The rear of our field robot's chassis is a folded aluminium tray that narrows toward the back. Its thin upper rim needs a stiff edge along each slanting side. Seen from above, with x across and y rearward from the axle, the outside of the left wall runs from (186, 253) to (141, 479) mm. The rim is at one height all along. At the front end the edge member meets one that runs straight along y; at the rear, one that runs along x. Both neighbours are open-ended tubes that lie against the outside of the chassis' walls. They are 12 mm deep and 16 mm high outside, with their tops at the rim, and all joints are welded. The rear one has a 6 mm cross hole. Someone may lean on it with 200 N. It lives outdoors, in wet grass and paint. We need 600 a year, for left and right.

The neighbours set the outside section, so this is 12 × 16 mm box tube, sawn from 6063 stock. The wall slants by atan(45 / 226) = 11.3°. Splitting each corner evenly gives mitres of 5.6° at the front and 39.4° at the rear, so the cut ends match those they are welded to. On its centre line, 6 mm outside the wall, the rail is 236 mm long.

The tube's wall is 1.5 mm. If only the end welds held it, 200 N in the middle would give 200 × 236 / 4 = 11,800 N mm; over a section modulus of 235 mm³ that is 50 MPa. Solid bar would only add mass. The section is symmetric, so the same piece turned over serves the other side, and all 600 are sawn alike. It has no holes: its ends open into the neighbours, and the rear one's hole vents it while it is welded.

The part in FreeCAD (millimetres):

```python
"""Tail rail. The origin is the middle of the front mitre; x runs rearward along the centre line, y away from the wall, z down on the left side and up on the right."""

import math

import FreeCAD as App
import Part
from FreeCAD import Vector

HALF, TAIL_HALF = 186, 141
FRONT, KINK, REAR = -135, 253, 479
RAIL_W, RAIL_H, RAIL_WALL, RAIL_R = 12, 16, 1.5, 2
Z = Vector(0, 0, 1)


def inset(corners, amounts):
    """A counter-clockwise outline with each side moved inward."""
    lines = []
    for a, b, amount in zip(corners, corners[1:] + corners[:1], amounts):
        along = (b - a).normalize()
        lines.append((a + Z.cross(along) * amount, along))
    return [p + u * ((q - p).cross(v).z / u.cross(v).z) for (p, u), (q, v) in zip(lines[-1:] + lines, lines)]


def plan(grow):
    """The chassis seen from above, grown all round."""
    corners = [(-HALF, FRONT), (HALF, FRONT), (HALF, KINK), (TAIL_HALF, REAR), (-TAIL_HALF, REAR), (-HALF, KINK)]
    return inset([Vector(x, y, 0) for x, y in corners], [-grow] * 6)


def rail_sizes(side):
    """Length on the centre line, and the two mitres, of the rail along that side of the plan."""
    ring = plan(RAIL_W / 2)
    before, along, after = (ring[(side + k + 1) % 6] - ring[(side + k) % 6] for k in (-1, 0, 1))
    return along.Length, before.getAngle(along) / 2, along.getAngle(after) / 2


def bar(length, w, h, r):
    """A bar along x with rounded long edges, reaching RAIL_W past both ends of the length."""
    box = Part.makeBox(length + 2 * RAIL_W, w, h, Vector(-RAIL_W, -w / 2, -h / 2))
    return box.makeFillet(r, [e for e in box.Edges if e.Length > length])


side = 2

length, start, end = rail_sizes(side)
tube = bar(length, RAIL_W, RAIL_H, RAIL_R).cut(
    bar(length, RAIL_W - 2 * RAIL_WALL, RAIL_H - 2 * RAIL_WALL, RAIL_R - RAIL_WALL)
)

# The space between the two mitres
y, z = RAIL_W, -RAIL_H
between = Part.Face(Part.makePolygon([
    Vector(y * math.tan(start), -y, z),
    Vector(length - y * math.tan(end), -y, z),
    Vector(length + y * math.tan(end), y, z),
    Vector(-y * math.tan(start), y, z),
    Vector(y * math.tan(start), -y, z),
])).extrude(Z * (2 * RAIL_H))

result = tube.common(between)
Part.show(result)
```
